One side of the frame of a carcass-splitting tool. It carries one end of the knife axle and one of the guide arm's axle. Origin: middle of the robot's flange; x forward, y toward this side, z up.

- Top plate: edge at y = 93.65, x −130 to 150, z −45.4 to −32.7.
- Front wall: rear face at x = 150, z −214 to −8.
- Rear wall: edge at y = 93.65, x −130 to −120.5, z −308 to −45.4.
- Web: from the rear wall back to x = −290, z −304 to −299.2. Its edge follows this side's inner face and is welded to it.
- Moving rods need y up to 89 free.
- Knife axle at x −17, z −316. It is pushed in from outside, and its 34.95 mm head rests in this side. Load 8 kN.
- Guide axle at x −338, z −324, in a bush of 28 mm outside diameter whose flange bears on an outer face at y = 176. Load 2.3 kN, mostly vertical.
- Meat juice, nightly hosing.
- 40 a year.

The two axles need faces 76 mm apart in y. Separate plates would put seams across the path of the guide arm's load, so I make the side from one sheet of 6.35 mm 304, laser-cut and folded.

The main panel has its inner face at y = 93.65, against the plates' edges and 4.6 mm clear of the rods' room. Behind the rear wall the sheet turns out by 32° and back again, with 10 mm inside radii, and ends in an ear parallel to the main panel at y = 176.

The wing is about 122 mm high at its root. There 2.3 kN at 208 mm gives 480 N m, or 30 MPa. The ear also stands 76 mm outside the main panel, so the same load twists the root with 175 N m: 3 × 175,000 / (122 × 6.35²) = 107 MPa in shear. Together that is about 190 MPa, and 304 yields at 210, so the sheet alone holds with only a tenth in hand. The web takes a share of the twist, which I don't count. The ear's rear corners are rounded.

The knife axle's hole is 35 mm, so the head passes in from outside and bears with 8,000 / (35 × 6.35) = 36 MPa. The ear's hole is 28 mm for the bush. Both are finished after welding, so that heat cannot shift the axles.

The part in FreeCAD (millimetres):

```python
"""Far side. The origin is the brief's point (0, 93.65, 0), on the main panel's inner face; x points to the rear, y up and z outward."""

import math
import FreeCAD as App
import Part
from FreeCAD import Vector

Y = Vector(0, 1, 0)

SIDE_T = 6.35
FRAME_X = (-130, 150)
FRAME_Y = 100
WING_Y = 176
FRAME_IN = FRAME_Y - SIDE_T
BUSH_D = 28
BUSH_FLANGE = 35
KNIFE_PIVOT = (-17, -316)
GUIDE_PIVOT = (-338, -324)
WING_ANGLE, WING_X, WING_R = 32, -136, 10
WING_L = (WING_Y - FRAME_Y - (2 * WING_R + SIDE_T) * (1 - math.cos(math.radians(WING_ANGLE)))) / math.sin(math.radians(WING_ANGLE))
FRAME_SIDE = [(WING_X, -382), (WING_X, -260), (FRAME_X[0], -260), (FRAME_X[0], -22), (FRAME_X[1], -22), (FRAME_X[1], -212), (100, -212, 8), (100, -270, 8), (168, -276, 30), (200, -390, 8)]
WING = [(0, -382), (WING_L, -386), (WING_L, -288), (0, -260)]
WING_EAR = [(0, -386), (102, -362, 30), (102, -288, 30), (0, -288)]


def outline(points):
    """A face through (x, y) corners; a third number rounds that corner."""
    corners = []
    for before, point, after in zip([points[-1], *points[:-1]], points, [*points[1:], points[0]]):
        corner = Vector(point[0], point[1], 0)
        if len(point) == 2:
            corners.append([corner])
            continue
        size = point[2]
        u = (Vector(before[0], before[1], 0) - corner).normalize()
        v = (Vector(after[0], after[1], 0) - corner).normalize()
        half = u.getAngle(v) / 2
        length = size / math.tan(half)
        middle = corner + (u + v).normalize() * (size / math.sin(half) - size)
        corners.append([corner + u * length, middle, corner + v * length])
    edges = []
    for corner, following in zip(corners, [*corners[1:], corners[0]]):
        if len(corner) == 3:
            edges.append(Part.Arc(*corner).toShape())
        edges.append(Part.LineSegment(corner[-1], following[0]).toShape())
    return Part.Face(Part.Wire(edges))


def bend_line(panel):
    """Where a panel ends, and the span of the bend there."""
    end = max(p[0] for p in panel)
    return end, *sorted(p[1] for p in panel if p[0] == end)


def folded(thick, radius, panels, angles):
    """Flat panels in a row along x, with a bend of the given angle between each two."""
    pieces = []
    at = App.Placement()
    for panel, angle in zip(panels, [*angles, 0]):
        plate = outline(panel).extrude(Vector(0, 0, thick))
        plate.Placement = at
        pieces.append(plate)
        if angle:
            end, low, high = bend_line(panel)
            centre = thick + radius if angle > 0 else -radius
            section = Part.Face(Part.makePolygon([Vector(end, low, 0), Vector(end, high, 0), Vector(end, high, thick), Vector(end, low, thick), Vector(end, low, 0)]))
            bend = section.revolve(Vector(end, 0, centre), -Y if angle > 0 else Y, abs(angle))
            bend.Placement = at
            pieces.append(bend)
            at = at * App.Placement(Vector(end, 0, centre), App.Rotation(Y, -angle)) * App.Placement(Vector(0, 0, -centre), App.Rotation())
    return pieces[0].multiFuse(pieces[1:]).removeSplitter()


# A side of the frame, from its front to the ear at its rear; z points outward.
panels = [[(-x, *rest) for x, *rest in FRAME_SIDE], WING, WING_EAR]
part = folded(SIDE_T, WING_R, panels, [WING_ANGLE, -WING_ANGLE])

for (x, z), y, d in ((KNIFE_PIVOT, FRAME_Y, BUSH_FLANGE), (GUIDE_PIVOT, WING_Y, BUSH_D)):
    part = part.cut(Part.makeCylinder(d / 2, SIDE_T + 2, Vector(-x, z, y - FRAME_IN - SIDE_T - 1)))

result = part
Part.show(result)
```
